- This ring closes the outer corner of a rotary hydraulic actuator, where end plate and housing meet. Without it, oil would pass behind the sliding seals of the vane.
- Housing bore: 180 mm. The plate's spigot is 179.96 mm.
- Recess in the spigot's edge: 2 mm wide and 2.5 mm deep from the plate's face. At its floor an undercut goes 1.6 mm further in, 1.3 mm high.
- The vane's polyurethane frame slides across the ring's face at up to 60°/s.
- Pressure up to 16 MPa, hydraulic oil.
- The ring must not lift out of its recess.
- 48 a year.

The ring must press outward on the bore yet stay put while a frame rubs over it. I turn it from hard polyurethane tube, about 58 Shore D, which slides well and needs no mould.

A collar at its foot, 0.5 mm deep and 1.3 mm high, hooks into the undercut and keeps the ring in. The face lies 0.05 mm below the plate's, so the vane's metal edge cannot catch it.

The outside is tapered: 180.06 mm at the face and 180.56 mm at the foot. Most of the squeeze is therefore deep in the recess, where the material can spread into the undercut, and little of it is at the sliding face. The section is 6.0 mm² in a recess of 7.1 mm², or 84% full. Polyurethane hardly compresses, so it needs that space to move into.

The model, in CadQuery:

```python
"""Large rim seal."""

import cadquery as cq

BORE = 180
SEAT_PLAY = 0.04
CORNER_SEAL, CORNER_UNDERCUT = (2, 2.5), (1.6, 1.3)  # radial and axial sizes
CORNER_COLLAR, CORNER_SUNK, CORNER_SQUEEZE = 0.5, 0.05, (0.05, 0.3)  # the collar keeps the ring in; its face below the plate's; squeeze at face and foot


def corner_recess(radius, z, inward, undercut=CORNER_UNDERCUT[0]):
    """The recess for a corner seal, from the chamber's face at z; inward is the way into the plate, along the radius."""
    wall, back = radius + inward * CORNER_SEAL[0], radius + inward * (CORNER_SEAL[0] + undercut)
    floor = z + CORNER_SEAL[1]
    return [(wall, z), (wall, floor - CORNER_UNDERCUT[1]), (back, floor - CORNER_UNDERCUT[1]), (back, floor), (radius, floor)]


def corner_seal_profile(radius, inward):
    (wall, _), *collar, _ = corner_recess(radius, 0, inward, CORNER_COLLAR)
    return [(radius - inward * CORNER_SQUEEZE[0], CORNER_SUNK), (wall, CORNER_SUNK), *collar, (radius - inward * CORNER_SQUEEZE[1], CORNER_SEAL[1])]


profile = corner_seal_profile((BORE - SEAT_PLAY) / 2, -1)

result = cq.Workplane("XZ").polyline(profile).close().revolve(360, (0, 0, 0), (0, 1, 0))
```
